A ram's base plate, 18.6 mm thick, 169 mm wide at the front and 190 mm at its carriages, carries a machining head on an upright plate welded to its front. It is too limp alone. Two equal stiffeners stand on it, front to back.

From the upright's rear face (y) and the plate's top (z):
- Moment over the front carriages, at y 292: 440 N·m for the pair.
- The upright and the plate are welded to each other in the corner at y 0, z 0.
- Behind y 171 everything passes under a cover edge at z 75.
- The plate is forked from y 409 on.
- Rows of screw heads leave a lane 18 mm wide for each stiffener.
- A 4 mm oil line crosses at y 279, z 22.
- 400 a year.

Height does the work, and the cover edge at 75 mm limits it. I make the rib 66 mm high, which leaves 9 mm, in laser-cut S235 of 9.53 mm that fits the 18 mm lane and welds to both plates.

Two such ribs raise the plate's second moment over the front carriages from 101,900 to about 2.22 million mm⁴, some 22 times. The stress at the ribs' top is then 440,000 × 64 / 2.22 million = 13 MPa, so this piece is all about stiffness.

Its outline follows the moment. At the upright, where the cover doesn't reach, it rises to 84 mm for a longer weld. It keeps 66 mm as far as the front carriages, then falls to 12 mm at y 399, just short of the fork. An 8 mm cut corner clears the weld between the plates, and a 14 mm hole passes the oil line.

The model, in build123d:

```python
"""Y rib. The upright's rear face is at y 17 here, and the plate's top at z 73.6; x 0 is the middle of the rib's thickness."""

from types import SimpleNamespace
from build123d import *

def both(size, middle=0):
    return (middle - size, middle + size)


T10 = 9.53
GROUND = 18.6  # beds and slides: plate of 19.05, ground on both faces
BEAM_FRONT = 600
RAIL_20 = SimpleNamespace(wide=20, high=17.5, waist=14.6, m=5, hole=6, head=9.5, sink=8.5, top=30, gap=4.6, block=44, long=77.5, steel=50.5, along=36,
                          across=32, deep=6)
SCREW_20 = SimpleNamespace(d=20, lead=5, thread=329, nut_d=36, nut_long=51, flange_d=58, flange_t=10, flat=44, circle=47,
                           angles=(0, 45, 135, 180, 225, 315), m=6, journal=15, journal_long=40, lock_long=12, lock_pitch=1, end_d=12, end_long=20,
                           tail=13, tail_ring=9, ring_d=32, height=28, wide=70, high=48, fixed=28, floating=20, bolt_x=27, bolt_m=6, rows=(6.5, 21.5),
                           buffer=7, buffer_d=36, coupling=(40, 42, 43), motor=99.7)
RIB_WAY_D = 14
Y_OUT = 27
RISER_H = 25
SHOULDER = 349
BLOCK_Y = (309, 449)
SLIDE_NOTCH = (44, 426)
SLIDE_LOW, NUT_Y = RISER_H + RAIL_20.top, SHOULDER - SCREW_20.buffer - SCREW_20.nut_long
Y_RIB_HIGH = 66
HEAD_BACK = 590
RIGHT = (1, 0, 0)
CUT, ON = Mode.SUBTRACT, (Align.CENTER, Align.CENTER, Align.MIN)


def pins(d, points, way, length, mode=Mode.ADD):
    with Locations(*[Plane(p, z_dir=way) for p in points]):
        Cylinder(d / 2, length, align=ON, mode=mode)


def bores(d, points, way, depth):
    pins(d, points, way, depth, CUT)


def outline(*corners):
    """A sketch through corners (u, v) or (u, v, radius)."""
    with BuildSketch() as sketch:
        points = [c[:2] for c in corners]
        turn = sum(a[0] * b[1] - a[1] * b[0] for a, b in zip(points, points[1:] + points[:1]))
        Polygon(*(points if turn > 0 else points[::-1]), align=None)
        for u, v, radius in (c for c in corners if len(c) > 2 and c[2]):
            fillet(sketch.vertices().sort_by_distance((u, v, 0))[0], radius)
    return sketch.sketch


def prism(sketch, axis, ends, mode=Mode.ADD):
    """Extrudes a sketch between two values of an axis; the sketch's u and v are the other two axes."""
    low, high = sorted(ends)
    plane = {"x": Plane.YZ.offset(low), "y": Plane.XZ.offset(-high), "z": Plane.XY.offset(low)}[axis]
    extrude(sketch.moved(plane.location), amount=high - low, dir=plane.z_dir, mode=mode)


SLIDE_OIL_WAY, Y_SLIDE_START = (0, NUT_Y + SCREW_20.flange_t / 2, SLIDE_LOW + GROUND), HEAD_BACK - BEAM_FRONT + Y_OUT

top, start, end = SLIDE_LOW + GROUND, Y_SLIDE_START, SLIDE_NOTCH[1] - 10
with BuildPart() as rib:
    prism(outline((start + 8, top), (end, top), (end, top + 12), (BLOCK_Y[0], top + Y_RIB_HIGH), (start + 45, top + Y_RIB_HIGH),
                  (start + 25, top + 84), (start, top + 84), (start, top + 8)), "x", both(T10 / 2))
    bores(RIB_WAY_D, [(-T10 / 2, SLIDE_OIL_WAY[1], top + 22)], RIGHT, T10)

result = rib.part
```
